Two belt covers on a robot's forearm must keep out dust and spilled drinks, and each needs a seal between its rim and the milled seat. Measure from the wrist axis, back along the forearm. The rim is 4 mm wide and about 100 mm across; it runs from 48.5 mm beyond the axis, where it is nearly a half circle, to 317 mm behind. M4 screws pass it at 306 mm on the centre line, at 206 mm ±40, at 105 mm ±37 and at 45 mm ±35. Inside the rim, an 86 mm reducer flange lies flush with the seat on the axis, on one side of the forearm. A motor recess 90 mm across and 76 mm long is centred 256 mm behind the axis on one side of the forearm and 156 mm on the other. Grease may be present. Quantity: 3,000 a year.

Grease and splashes point to nitrile, and a flat seat to plain sheet. One millimetre, squeezed to 0.8, takes up small errors in the two faces without much force from M4 screws.

The outline repeats the cover's rim. The window is what needs thought. Beside the motor recesses it is 91 mm wide, which leaves a strip of about 4 mm, just outside the 90 mm recess and under the cover's wall. At the screws the strip widens inward, so each 4.5 mm hole has rubber all round. At the wrist the window clears the reducer's flange by about 1 mm.

Room for both motor positions is cut into the same window, and the shape is symmetric about its long axis. One gasket therefore fits either side, and one steel-rule die cuts all 3,000, each in a single stroke.

The model, in CadQuery:

```python
"""Cover gasket. x runs along the forearm toward its tip; the wrist axis passes through x = 795, y = 0."""

import math
import cadquery as cq


def grid(us, vs):
    return [(u, v) for u in us for v in vs]


def both(size, about=0):
    return about - size, about + size


def symmetric(half):
    """An outline from its half at +v."""
    return [(u, -v, r) for u, v, r in half[::-1]] + half


CLEAR = {3: 3.4, 4: 4.5, 5: 5.5, 6: 6.6, 8: 9, 10: 11, 12: 13.5}  # ISO 273 medium
ARM_COVER = symmetric([(843.5, 48.5, 48), (700, 50, 400), (478, 49.5, 30)])
ARM_COVER_SCREWS = [(489, 0), *grid([589], both(40)), *grid([690], both(37)), *grid([750], both(35))]
GASKET_T = 1
GASKET_WINDOW = symmetric([(839, 44, 43.5), (772, 44, 20), (759, 28, 4), (682, 28, 5), (680, 45.5, 3), (599, 45.5, 3), (597, 32, 5), (581, 32, 5), (579, 45.5, 3), (497, 45.5, 10)])


def corners(outline):
    """Start, middle and end of the arc at each corner of an outline [(u, v, radius), ...]."""
    points = [complex(u, v) for u, v, _ in outline]
    found = []
    for before, point, after, (_, _, radius) in zip(points[-1:] + points, points, points[1:] + points[:1], outline):
        come, go = (point - before) / abs(point - before), (after - point) / abs(after - point)
        turn = math.atan2((go / come).imag, (go / come).real)
        reach = radius * math.tan(abs(turn) / 2)
        start, end = point - come * reach, point + go * reach
        centre = start + 1j * come * math.copysign(radius, turn)
        middle = centre + radius * (point - centre) / abs(point - centre)
        found.append([(p.real, p.imag) for p in (start, middle, end)])
    return found


def contour(outline):
    """The outline as a closed wire of lines and arcs on XY."""
    turns = corners(outline)
    path = cq.Workplane("XY").moveTo(*turns[0][0])
    for (_, middle, end), (following, *_) in zip(turns, turns[1:] + turns[:1]):
        path = path.threePointArc(middle, end)
        if math.dist(end, following) > 1e-6:
            path = path.lineTo(*following)
    return path.close()


result = (
    contour(ARM_COVER)
    .extrude(GASKET_T)
    .cut(contour(GASKET_WINDOW).extrude(GASKET_T))
    .faces(">Z")
    .workplane(origin=(0, 0, GASKET_T))
    .pushPoints(ARM_COVER_SCREWS)
    .hole(CLEAR[4])
)
```
